We wire the switchgear of a welding positioner on the bench and then put it into its box as one unit. Design the carrier, 200 a year.

Positions count from the middle of the box's back, x to the right, y up. The box is 400 x 300 mm, but its folded rim leaves an opening of 356 x 256. Four M6 studs stand on the back at x = -135 and 165, y = ±113, each with a nut run down on it that holds the carrier 5.2 mm off the back. Heads of the box's own mounting bolts, 15 mm across, lie at y = ±139 and should stay within reach.

It carries two rails with M5 screws at x = -125 and 65, on y = 65 and -50; a motor drive with M5 screws at x = 104 and 144, y = -107 and 11; and a circuit board on four M3 stand-offs at x = 91 and 161, y = 32 and 92. Together they weigh about 3 kg. Fitters reach only the front once it is in.

The unit must pass the rim's opening, so I make the panel 324 x 250 mm, with 3 mm to spare above and below. This height also leaves the mounting bolts free. It sits 15 mm right of centre, which follows the studs and leaves the left side open for wiring.

Two millimetres of steel is stiff enough for 3 kg between four studs, and thick enough to grip pressed-in fasteners. These matter because nobody can hold a nut behind the panel. Eight holes of 6.4 mm take M5 clinch nuts for the rails and the drive, and four of 4.2 mm take the board's stand-offs. Behind the panel the clinch nuts stand out 2 mm and the ends of the drive's screws 4 mm, which the 5.2 mm gap has room for. The four stud holes are 6.6 mm, which leaves 0.3 mm all round for the placing of the studs, as they are pressed into the box's back.

Galvanised sheet needs no paint, so the devices' metal feet sit on a conducting surface. The panel is laser-cut in one pass, with its corners rounded to 4 mm, and needs no folds.

The part in build123d (millimetres):

```python
"""Panel."""

from build123d import *

PANEL_X, PANEL_W, PANEL_H, PANEL_T, PANEL_STUDS = 15, 324, 250, 2, [(x, y) for x in (-135, 165) for y in (-113, 113)]
RAIL_X = -30
RAIL_YS = (65, -50)
RAIL_SCREWS = 190
DRIVE_AT = (124, -48)
DRIVE_FEET = (40, 118)
BOARD_AT = (126, 62)
BOARD_HOLES = (70, 60)
CLEARANCE = {3: 3.4, 4: 4.5, 5: 5.5, 6: 6.6, 8: 9, 10: 11, 12: 13.5}
CLINCH_HOLE = 6.4
STANDOFF_HOLE = 4.2
HUNG = (Align.CENTER, Align.CENTER, Align.MAX)


def corners_of(w, h, about=(0, 0)):
    return [(about[0] + i * w / 2, about[1] + j * h / 2) for i in (-1, 1) for j in (-1, 1)]


RAIL_BOLTS = [(RAIL_X + s * RAIL_SCREWS / 2, y) for y in RAIL_YS for s in (-1, 1)]
DRIVE_BOLTS, BOARD_BOLTS = corners_of(*DRIVE_FEET, DRIVE_AT), corners_of(*BOARD_HOLES, BOARD_AT)


def holes(points, d, z=0, depth=None):
    """Holes along z in the piece that is being built: through, or so deep under z."""
    with Locations(*[(x, y, z) for x, y in points]):
        Cylinder(d / 2, depth or 1000, align=HUNG if depth else Align.CENTER, mode=Mode.SUBTRACT)


with BuildPart() as panel:
    with BuildSketch():
        with Locations((PANEL_X, 0)):
            RectangleRounded(PANEL_W, PANEL_H, 4)
    extrude(amount=PANEL_T)
    holes(PANEL_STUDS, CLEARANCE[6])
    holes(DRIVE_BOLTS + RAIL_BOLTS, CLINCH_HOLE)
    holes(BOARD_BOLTS, STANDOFF_HOLE)

result = panel.part
```
